A small filler for the front of a robot's column, which children also use as a one-cell spacer on a pin in their own builds.

It sits on a single snap pin that stands out of a flat frame. From that pin's axis, cover panels have their edges 5.05 mm to the left and right, and a round-ended beam stops 5.05 mm below. The panels' faces stand 10 mm off the frame, and the filler should look flush with them.

The pin has a collar at its root, 6.6 mm across and standing out 0.8 mm. Its shank is 5.5 mm thick, reaches out 9.8 mm and has barbs 6.2 mm across. They catch on a face 9 mm from the frame and need a 6.8 mm recess beyond it. It carries no load except a child's tug, up to the 45 N at which the pin lets go. Quantity: 10,000 a year.

A round piece can go on at any angle and still clear the panels, so this is a 9.9 mm cylinder, 9.9 mm long. That leaves 0.1 mm on each side and a front that looks flush.

The hole runs right through, with a 0.9 mm recess at both mouths, so the piece has no wrong way round: its near recess takes the pin's collar, and its far recess gives the barbs their face. The thinnest wall, beside a recess, is about 1.5 mm.

ABS is stiff enough for that and moulds cleanly. The mould parts at mid-length: the outside tapers 0.6° toward both ends, and the hole tapers from both mouths to 5.57 mm in the middle. It needs no slides.

The part in build123d (millimetres):

```python
"""Bush. z runs along the pin's axis; z = 0 is the bush's mid-length, about 5 mm out from the frame."""

import math
from build123d import *

P = 10  # pitch
HALF = 4.95  # half a beam's thickness: neighbours stay 0.1 apart
WAIST = 5.57
RECESS, RECESS_DEEP = 6.8, 0.9  # at each mouth, for a pin's collar or barb
DRAFT = 0.6
SLOPE = math.tan(math.radians(DRAFT))
POCKET_DEEP = 2.2
Z = Vector(0, 0, 1)
SIDES = 1, -1


def row(count, pitch=P):
    return [pitch * (k - (count - 1) / 2) for k in range(count)]


def prism(outline, start, end, draft=0, on=Plane.XY):
    """The outline, drawn out from one height over a plane to another; with draft it narrows on its way."""
    height, solids = end - start, []
    for face in outline.faces():
        solid = Solid.extrude_taper(face if face.normal_at().Z > 0 else -face, Z * abs(height), draft) if draft else Solid.extrude(face, Z * height)
        solids.append(solid if solid.center().Z * height > 0 else solid.mirror(Plane.XY))
    return Compound([on.location * Pos(0, 0, start) * solid for solid in solids])


def cut(*tools):
    add(list(tools), mode=Mode.SUBTRACT)


def turned(*points):
    """A solid of revolution about z through (radius, z) points."""
    with BuildPart() as body:
        with BuildSketch(Plane.XZ):
            Polygon(*points, align=None)
        revolve(axis=Axis.Z)
    return body.part


def waisted(places):
    """Holes through one cell along z, with draft from both faces."""
    land = HALF - RECESS_DEEP
    half = [(WAIST / 2 + SLOPE * land, land), (RECESS / 2, land), (RECESS / 2 + 0.03, HALF), (0, HALF)]
    hole = turned(*[(r, -z) for r, z in half[::-1]], (WAIST / 2, 0), *half)
    return [Pos(x, y) * hole for x, y in places]


def waist():
    """What lies between the rings of two neighbouring holes on the x axis."""
    with BuildSketch() as outline:
        Rectangle(3.4, 7.4)
        with Locations((-P / 2, 0), (P / 2, 0)):
            Circle(4.4, mode=Mode.SUBTRACT)
    return outline.sketch


def pockets(places):
    """The waisted pockets between neighbouring holes, on both faces; places: (x, y, angle)."""
    pair = [prism(waist(), s * HALF, s * (HALF - POCKET_DEEP), DRAFT) for s in SIDES]
    return [Pos(x, y) * Rot(0, 0, angle) * pocket for x, y, angle in places for pocket in pair]


def flat_beam(outline, holes, between):
    """Holes along z only."""
    with BuildPart() as part:
        add([prism(outline, 0, s * HALF, DRAFT) for s in SIDES])
        cut(*waisted(holes), *pockets(between))
    return part.part


count = 1

with BuildSketch() as outline:
    SlotCenterToCenter(P * (count - 1), 2 * HALF) if count > 1 else Circle(HALF)

result = flat_beam(outline.sketch, [(x, 0) for x in row(count)], [(x, 0, 0) for x in row(count - 1)])
```
